- Closes the rear of a blimp's gondola and carries two switches and one fan arm.
- Datum: y from the centre plane, z up from the gondola's underside. Outer face upright.
- Between side frames 112.4 apart and 3 thick, with notches 20.2 long at z 75 and 119.
- Top meets a deck at z 181. Bottom edge at z 56 meets a hatch that slopes away forward, 21° below level.
- Fan arm: tube of 6.35 diameter at y 0, z 81, pushing sideways with up to 31 N. Its plug, 5.9 × 4.5, goes through first.
- Two rocker switches, pressed from outside: rim 21 × 15, cut-out 19.2 × 13, for panels of 0.8 to 2.5.
- Visible from outside, used indoors.
- One needed a year.

The switches decide the thickness: their snaps take panels up to 2.5 mm, so the wall is 2 mm plywood. It is cut by laser and painted outside, with the glue faces left bare.

The switches stand upright, side by side, 24 mm apart at z 137.5. This leaves 9 mm between their rims and keeps them well above the arm.

The arm's hole is 6.6 mm round with a 6.1 × 4.7 mm rectangle across it, so the plug passes at the corners and the tube still bears on four lands. The narrow lands are 2.5 mm wide: 31 N over 2.5 × 2 mm is 6 MPa, which plywood carries.

Two 20 mm fingers a side reach through the frames' notches and take the load in shear. The lower edge stops 1.4 mm short of the corner, so the wall and the hatch meet at their inner edges without a bevel.

The model, in build123d:

```python
"""Aft wall, drawn flat: x runs down from the top edge, which is at z 181 in the gondola; y is from the centre plane, and z runs inward from the outer face."""

import math
from build123d import *

NOSE_X, AXIS_Z = 1210, 818
HULL_ARCS = [(515, 47), (960, 81), (2440, 98), (5460, 114)]  # radius, and the angle of the skin's normal where the arc ends
TAIL_R = 90  # dome that closes the tail cone
WIDTH = 120
END_X, HEEL_Z, KEEL_X, CHIN_X, CHIN_Z = 162, 56, -15, 120, 63
SKIN, PANEL, PLY = 0.8, 2, 3  # birch plywood: side skins; walls, floor, tray and ribs; side frames, bulkheads and deck
PLAY = 0.2  # in slots and notches
TAB = 20
DECK_GAP = 2.3
FINGERS = {"aft": [62, 106], "floor": [28, 107], "chin": [38], "front": [25, 70]}
ARM_Z = 81
ARM_HOLE = 6.6
PLUGS = {"Battery": (10.2, 5.2, 10, 4), "Power": (7.9, 8.5, 9.4, 7), "Arming": (11.9, 8.5, 9.4, 7), "Motor": (5.9, 4.5, 6, 2), "Camera": (7.9, 4.5, 6, 2), "Signal": (9.9, 4.5, 6, 2)}  # XT30, JST VH with 2 and 3 pins, and JST PH with 2, 3 and 4 pins
SWITCH_AT, SWITCH_Y = 43.5, 12  # main and arming switch in the aft wall
ROCKER_SWITCH_CUT_L = 19.2  # cut-out length
ROCKER_SWITCH_CUT_W = 13  # cut-out width
INSIDE = WIDTH / 2 - SKIN - PLY  # half the room between the side frames


def sin(degrees):
    return math.sin(math.radians(degrees))


def cos(degrees):
    return math.cos(math.radians(degrees))


def stretches():
    """The meridian from nose to tail: (first station, length, x, r, normal's angle, radius; 0 on the cone)."""
    out, s, x, r, a = [], 0, NOSE_X, 0, 0
    for radius, b in [*HULL_ARCS, (0, HULL_ARCS[-1][1]), (TAIL_R, 180)]:
        length = radius * math.radians(b - a) if radius else (TAIL_R * sin(a) - r) / cos(a)
        out.append((s, length, x, r, a, radius))
        x, r = (x + radius * (cos(b) - cos(a)), r + radius * (sin(b) - sin(a))) if radius else (x - length * sin(a), r + length * cos(a))
        s, a = s + length, b
    return out


MERIDIAN = stretches()
BELLY_R = HULL_ARCS[2][0]  # the arc that the gondola sits on


def station(s, h=0):
    """(x, r) at station s, h outside the skin."""
    first, _, x, r, a, radius = [part for part in MERIDIAN if part[0] <= s][-1]
    if not radius:
        return x - (s - first) * sin(a) + h * cos(a), r + (s - first) * cos(a) + h * sin(a)
    b = a + math.degrees((s - first) / radius)
    return x - radius * cos(a) + (radius + h) * cos(b), max(r - radius * sin(a) + (radius + h) * sin(b), 0)


BELLY_X, HULL_R = station(MERIDIAN[2][0] + BELLY_R * math.radians(90 - MERIDIAN[2][4]))


def belly(x, depth):
    """(x, z) on the gondola's saddle, depth below the belly seam."""
    return x, AXIS_Z - HULL_R + BELLY_R - math.sqrt((BELLY_R + depth) ** 2 - (x - BELLY_X) ** 2)


CORNERS = [(-END_X, belly(PANEL - END_X, DECK_GAP + PLY)[1]), (-END_X, HEEL_Z), (KEEL_X, 0), (CHIN_X, 0), (END_X, CHIN_Z), (END_X, belly(END_X - PANEL, DECK_GAP + PLY)[1])]
FACETS = ["aft", "hatch", "floor", "chin", "front"]
FACET_L = {name: math.dist(a, b) for name, a, b in zip(FACETS, CORNERS, CORNERS[1:])}
FACET_ANGLE = {name: math.degrees(math.atan2(b[1] - a[1], b[0] - a[0])) for name, a, b in zip(FACETS, CORNERS, CORNERS[1:])}


def arm_hole():
    """Bears the arm on four lands; the corners between them pass the motor's plug."""
    with BuildSketch() as hole:
        Circle(ARM_HOLE / 2)
        Rectangle(PLUGS["Motor"][0] + PLAY, PLUGS["Motor"][1] + PLAY)
    return hole.sketch


def panel_blank(name, play=0):
    """A facet's panel with its fingers; its ends stop short, so that neighbours meet at their inner edges."""
    angles, k = list(FACET_ANGLE.values()), FACETS.index(name)
    start, end = [PANEL * math.tan(math.radians(angles[j] - angles[j - 1]) / 2) + play if 0 < j < len(FACETS) else 0 for j in (k, k + 1)]
    with BuildSketch() as blank:
        with Locations((start, 0)):
            Rectangle(FACET_L[name] - start - end, 2 * (INSIDE - play), align=(Align.MIN, Align.CENTER))
        for along in FINGERS.get(name, []):
            with Locations((along, 0)):
                Rectangle(TAB, 2 * (INSIDE + PLY))
    return blank.sketch


hole = arm_hole()
with BuildPart() as wall:
    with BuildSketch():
        add(panel_blank("aft"))
        with Locations((CORNERS[0][1] - ARM_Z, 0)):
            add(hole, mode=Mode.SUBTRACT)
        with Locations((SWITCH_AT, SWITCH_Y), (SWITCH_AT, -SWITCH_Y)):
            Rectangle(ROCKER_SWITCH_CUT_L, ROCKER_SWITCH_CUT_W, mode=Mode.SUBTRACT)  # for 21 x 15 rocker switches
    extrude(amount=PANEL)

result = wall.part
```
